This part carries the earth connection on top of a track housing, one at each end: 40,000 a year. Measure y inward from the housing's end, z up from its roof, x from the centre line, in mm.

It sits where two hanger rails are cut back 52. Bare seats remain, x 28.5 to 36.5 on both sides, y 8 to 41, 6 high, tapped M5 at x 32.5, y 36. The rails beyond are 8 high, from x 25 at the lip to 45 at the foot, and it should continue their line.

A copper pad lies at z 7.5 under two M6 bolts at x ±16, y 12, tightened to 7 N m over 14 mm washers. The bolts thread into this part and must stay captive. Each has a 9 mm clip near its tip, with the clip's top at z −2.1. It must be able to rise 3.5 before this part stops it, so that a slotted earth strap up to 3 thick can go in between pad and washers. Current passes from pad to seats.

Rail shapes, bosses and pockets in one small conductive piece suit die casting in A380, with 3 degrees of draft and walls near 2. It hangs on the two seats alone: pockets 5.5 deep meet the seat tops, and the underside stays 0.5 off the roof so that it cannot rock.

Each bolt has a boss 15 across at the base and about 14.3 at the top, so the whole washer is carried. The boss is 7 high. A recess 1 deep below it lets the clip rise 3.6; without it the bolt would stop at 2.6. That leaves 6 mm of thread for a pull of about 7 / (0.2 x 0.006) = 5.8 kN, and I estimate stripping near 14.

M5 clearance holes are 5.5. Powder coat covers the rest, with seats and bosses masked for the current.

CAD program (FreeCAD, mm):

```python
"""Saddle. It is drawn with its underside at z = 0, which is 0.5 above the housing's roof.
HEIGHT, ROOF_Z, SADDLE_Z, PAD_TOP and PAD_Z count from the track's underside, 60 below the roof."""

import math

import FreeCAD as App
import Part
from FreeCAD import Vector

HEIGHT = 69
ROOF_Z = 60
RAIL_H = 8
RAIL_XS, RAIL_CUT = (25, 40, 45), 52  # lip, crest and foot; cut back at each end
SEAT_XS = (28.5, 36.5)
SEAT_H = 6
SADDLE_YS, SADDLE_T = (0.5, RAIL_CUT - 1.5), 2
SADDLE_GAP = 0.5  # over the roof, so that it bears on its two seats alone
SADDLE_Z, SADDLE_H = ROOF_Z + SADDLE_GAP, RAIL_H - SADDLE_GAP
CAST_DRAFT, CAST_R = 3, 0.8  # for the die
TOP_X, TOP_Y, TOP_HOLE = sum(SEAT_XS) / 2, 36, 5.5
PAD_T = 2
PAD_TOP = HEIGHT + 0.5
PAD_Z = PAD_TOP - PAD_T
BOLT_X, BOLT_Y = 16, 12
BOLT_D = 6
BOLT_BOSS = 15
RELIEF_D = 11
RECESS_DEPTH = 1  # for the clips under the saddle, so that the bolts back off far enough for the strap
SIDES = (-1, 1)


def draft(height):
    return height * math.tan(math.radians(CAST_DRAFT))


def trapezoid(a0, a1, height):
    d = draft(height)
    return [(a0, 0), (a1, 0), (a1 - d, height), (a0 + d, height)]


def extrude_x(profile, x0, x1):
    points = [Vector(x0, y, z) for y, z in profile]
    return Part.Face(Part.makePolygon(points + points[:1])).extrude(Vector(x1 - x0, 0, 0))


def extrude_y(profile, y0, y1):
    points = [Vector(x, y0, z) for x, z in profile]
    return Part.Face(Part.makePolygon(points + points[:1])).extrude(Vector(0, y1 - y0, 0))


def drafted_cone(diameter, height, x, y):
    r = diameter / 2
    return Part.makeCone(r, r - draft(height), height, Vector(x, y, 0))


def saddle_outside():
    """It caps the two bare seats where the rails are cut back, continues the rails and carries the bonding pad."""
    lip, crest, foot = RAIL_XS
    toe = foot - SADDLE_GAP * (foot - crest) / RAIL_H
    half = [
        (toe, 0),
        (crest, SADDLE_H),
        (lip + draft(SADDLE_H), SADDLE_H),
        (lip + draft(SADDLE_T), SADDLE_T),
    ]
    section = half + [(-x, z) for x, z in reversed(half)]
    ends = extrude_x(trapezoid(*SADDLE_YS, SADDLE_H), -foot - 1, foot + 1)
    body = extrude_y(section, *SADDLE_YS).common(ends)
    bosses = [drafted_cone(BOLT_BOSS, PAD_Z - SADDLE_Z, side * BOLT_X, BOLT_Y) for side in SIDES]
    body = body.multiFuse(bosses).removeSplitter()
    edges = [
        e
        for e in body.Edges
        if abs(e.CenterOfMass.z - SADDLE_T) < 1e-4 and abs(e.CenterOfMass.x) > 1
    ]
    return body.makeFillet(CAST_R, edges)


def seat_pocket():
    lip, crest, _ = RAIL_XS
    depth = SEAT_H - SADDLE_GAP
    x0, x1 = lip + SADDLE_T, crest - 0.5
    y0, y1 = SADDLE_YS[0] + SADDLE_T, SADDLE_YS[1] - SADDLE_T
    r = 2 * CAST_R
    # Two crossed blocks, with a quarter of a cone in each corner
    pocket = extrude_y(trapezoid(x0, x1, depth), y0 + r, y1 - r)
    parts = [extrude_x(trapezoid(y0, y1, depth), x0 + r, x1 - r)]
    for x, y, angle in (
        (x1 - r, y1 - r, 0),
        (x0 + r, y1 - r, 90),
        (x0 + r, y0 + r, 180),
        (x1 - r, y0 + r, 270),
    ):
        centre = Vector(x, y, 0)
        corner = Part.makeCone(r, r - draft(depth), depth, centre, Vector(0, 0, 1), 90)
        parts.append(corner.rotated(centre, Vector(0, 0, 1), angle))
    pocket = pocket.multiFuse(parts).removeSplitter()
    edges = [e for e in pocket.Edges if abs(e.CenterOfMass.z - depth) < 1e-4]
    return pocket.makeFillet(CAST_R, edges)


def saddle_casting():
    # Pockets for the seats
    pocket = seat_pocket()
    saddle = saddle_outside().cut(pocket).cut(pocket.mirror(Vector(0, 0, 0), Vector(1, 0, 0)))
    for side in SIDES:
        relief = drafted_cone(RELIEF_D, RECESS_DEPTH, side * BOLT_X, BOLT_Y)
        saddle = saddle.cut(relief)
    return saddle


result = saddle_casting()
for side in SIDES:
    for x, y, diameter in ((TOP_X, TOP_Y, TOP_HOLE), (BOLT_X, BOLT_Y, BOLT_D)):
        hole = Part.makeCylinder(diameter / 2, SADDLE_H + 2, Vector(side * x, y, -1))
        result = result.cut(hole)
Part.show(result)
```
